Inside a ceiling rail, a plastic energy chain lies on its side and rolls along as a carriage moves 2,000 mm. Design the shelf it lies on.

The shelf is welded to the upright inner face of a rail beam; that face is x = 0, and y runs along the rail. The chain is 70 mm high and 58 wide. Its fixed run is centred at x = 47, its moving run at x = 317. The bend reaches y = 1,274 at most, and the moving end travels from y = -1,050 to 950. A plate that pulls the chain passes at x = 346.

The chain's foot takes two M4 screws at x = 35 and 59, y = -34. A junction box takes four M6 screws at x = 22 and 182, y = -460 and -200.

Height is tight: hooks pass below, between x = 7 and 97, and cross beams lie 83 mm above the hooks' tops. Allow 30 kg of chain, box and cables, spread out. Six a year.

Of the 83 mm between hooks and cross beams the chain takes 70, which leaves 13 for the shelf and both gaps. A 4 mm sheet leaves 6 mm over the hooks and 3 over the chain. Ribs underneath have no room.

The shelf is S235, laser-cut and bent once into an angle 2,400 mm long, from y = -950 to 1,450. At one end of the travel the chain's last 100 mm hang from the plate that pulls it. The level leg is 343 mm wide, and stops 3 mm short of the plate that pulls the chain. The other leg stands 70 mm up the beam's face, gives a long line to weld, and stiffens the root.

As a cantilever with 30 kg spread over it and its own weight, the free edge sags by about 1 mm, which the chain tolerates.

The chain's foot screws into M4 threads in the sheet, with nearly six turns. The box has threads of its own, so its four holes are plain, 6.6 mm. Its screws go in from below, and the two at x = 22 lie over the hooks' path. They must have button heads, which are 3.3 mm high and leave 2.7 mm over the hooks; cap heads, 6 mm high, would leave nothing.

CAD program (build123d, mm):

```python
"""Chain shelf. The beam's face, x = 0 in the brief, lies at x = -447 here, and the shelf's underside at z = 2318; y is the same."""

import math
from collections import namedtuple
from build123d import *

SHOULDER_Z = 1323  # the height from which the rail's heights are counted
TO_Z = Rot(0, 0, 0)
FROM_Y = Rot(90, 0, 0)
FROM_Z = Rot(180, 0, 0)
PIPE, GLAND = 9.728, 25  # the threads R 1/8 and M25 x 1.5
THREAD_PITCH = {3: 0.5, 4: 0.7, 5: 0.8, 6: 1, 8: 1.25, 10: 1.5, 12: 1.75, 16: 2, 20: 2.5, 24: 3, PIPE: 0.907, GLAND: 1.5}
CLEARANCE = {3: 3.4, 4: 4.5, 5: 5.5, 6: 6.6, 8: 9, 10: 11, 12: 13.5, 16: 17.5, 20: 22, 24: 25}
TAP_DRILL = {3: 2.5, 4: 3.3, 5: 4.2, 6: 5, 8: 6.8, 10: 8.5, 12: 10.2, 16: 14, 20: 17.5, 24: 21, PIPE: 8.8}
DRILL_POINT = 0.3
SUNK_HEAD, SUNK_UNDER, SINK_OVER = 2.24, 0.2, 2.5  # ISO 10642: the head in diameters, how far it lies under the face, and the cone's height over it
Bore = namedtuple("Bore", "at d depth kind")  # at: its mouth, z pointing out of the metal


def grid(at, xs, ys):
    return [at * Pos(x, y, 0) for x in xs for y in ys]


def lower(places, by):
    return [p * Pos(0, 0, -by) for p in places]


def within(frame, places):
    return [frame * p for p in places]


def bores(places, d, depth, kind="through"):
    """kind: through, blind (with the drill's point), reamed (also blind), flat (a counterbore), countersunk, tapped, tapped through."""
    return [Bore(p, d, depth, kind) for p in places]


def clear(places, size, depth, series=CLEARANCE):
    return bores(places, series[size], depth)


def sink_diameter(bore):
    return next(SUNK_HEAD * size + 2 * SUNK_UNDER for size, d in CLEARANCE.items() if d == bore.d)


def tapped_through(places, size, depth):
    return bores(places, size, depth, "tapped through")


def drilled_depth(bore):
    return bore.depth + 3 * THREAD_PITCH[bore.d] if bore.kind == "tapped" else bore.depth


def drill(holes):
    """Cuts the holes out of the part that is being built."""
    tools = []
    for hole in holes:
        r, depth, over = hole.d / 2, hole.depth, 1.5
        profile = [(r, over), (r, -depth), (0, -depth)]
        if hole.kind == "tapped":
            core, deep = TAP_DRILL[hole.d] / 2, drilled_depth(hole)
            profile[2:] = [(core, -depth), (core, -deep), (0, -deep - 2 * DRILL_POINT * core)]
        elif hole.kind in ("blind", "reamed"):
            profile[2] = (0, -depth - DRILL_POINT * hole.d)
        elif hole.kind != "flat":
            profile[1:] = [(r, -depth - over), (0, -depth - over)]
        if hole.kind == "countersunk":
            rim = sink_diameter(hole) / 2
            profile[:1], over = [(rim + SINK_OVER, SINK_OVER), (r, r - rim)], SINK_OVER
        tools.append(turned([(0, over), *profile]).moved(hole.at))
    add(tools, mode=Mode.SUBTRACT)


def corner_turns(corners):
    """For each corner: the ways in and out, the angle turned, and the unit bisector to the left."""
    points = [Vector(c[0], c[1]) for c in corners]
    ways = [(q - p).normalized() for p, q in zip(points, points[1:] + points[:1])]
    return [(a, b, math.atan2(a.cross(b).Z, a.dot(b)), Vector(-a.Y - b.Y, a.X + b.X).normalized()) for a, b in zip(ways[-1:] + ways, ways)]


def shrunk(corners, inset, keep_radii=False):
    """Corners (x, y) or (x, y, radius) with all sides moved in by inset."""
    turns, out = corner_turns(corners), []
    hand = math.copysign(1, sum(t[2] for t in turns))
    for (x, y, *radius), (_, _, turn, left) in zip(corners, turns):
        tip, r = Vector(x, y) + left * (hand * inset / math.cos(turn / 2)), sum(radius)
        out.append((tip.X, tip.Y, max(r - inset * math.copysign(1, turn * hand), 0) if r and not keep_radii else r))
    return out


def outline(corners, inset=0.0, keep_radii=False):
    """A face from corners (x, y) or (x, y, radius)."""
    corners, edges, ends = shrunk(corners, inset, keep_radii), [], []
    for (x, y, r), (come, go, turn, left) in zip(corners, corner_turns(corners)):
        tip, run = Vector(x, y), r * abs(math.tan(turn / 2))
        ends.append((tip - come * run, tip + left * math.copysign(r / math.cos(turn / 2) - r, turn), tip + go * run, run > 1e-6))
    for before, (start, middle, end, rounded) in zip(ends[-1:] + ends, ends):
        if (start - before[2]).length > 1e-6:
            edges.append(Edge.make_line(before[2], start))
        if rounded:
            edges.append(Edge.make_three_point_arc(start, middle, end))
    face = Face(Wire(edges))
    return face if face.normal_at().Z > 0 else -face


def turned(profile):
    """A solid of revolution about z, from corners (r, z) or (r, z, radius)."""
    return Solid.revolve(outline(profile).moved(FROM_Y), 360, Axis.Z)


def prism(area, z0, z1, at=TO_Z, mode=Mode.ADD):
    """Extrudes a face or a list of corners from z0 to z1 of a frame, in the part that is being built."""
    face = outline(area) if isinstance(area, list) else area
    extrude(face.moved(at * Pos(0, 0, z0)), amount=z1 - z0, dir=Plane(at).z_dir, mode=mode)


DECK = SHOULDER_Z + 876
FASCIA_X = 600
FASCIA_T = 3
BEAM_X = (447, FASCIA_X - FASCIA_T)
CHAIN_X = (-400, -130)
CHAIN_WIDE = 58
CHAIN_ENDS = (-20, -150)
DRIVER_X = CHAIN_X[1] + CHAIN_WIDE / 2
SHELF_X, SHELF_Y, SHELF_Z, SHELF_T = DRIVER_X - 3, (-950, 1450), DECK + 119, 4
SHELF_TOP = Pos(0, 0, SHELF_Z + SHELF_T)
CHAIN_FOOT = grid(SHELF_TOP, (CHAIN_X[0] - 12, CHAIN_X[0] + 12), (CHAIN_ENDS[0] - 14,))
JUNCTION_AT = SHELF_TOP * Pos(-345, -330, 0)
JUNCTION_SCREWS = grid(FROM_Z, (-80, 80), (-130, 130))
SHELF_SCREWS = lower(within(JUNCTION_AT, JUNCTION_SCREWS), -SHELF_T)
SHELF_HOLES = clear(SHELF_SCREWS, 6, SHELF_T) + tapped_through(CHAIN_FOOT, 4, SHELF_T)

x, z, t = -BEAM_X[0], SHELF_Z, SHELF_T
with BuildPart() as shelf:
    prism([(SHELF_X, z), (x, z, 2 * t), (x, z + 70), (x + t, z + 70), (x + t, z + t, t), (SHELF_X, z + t)], -SHELF_Y[1], -SHELF_Y[0], FROM_Y)
    drill(SHELF_HOLES)

result = shelf.part
```
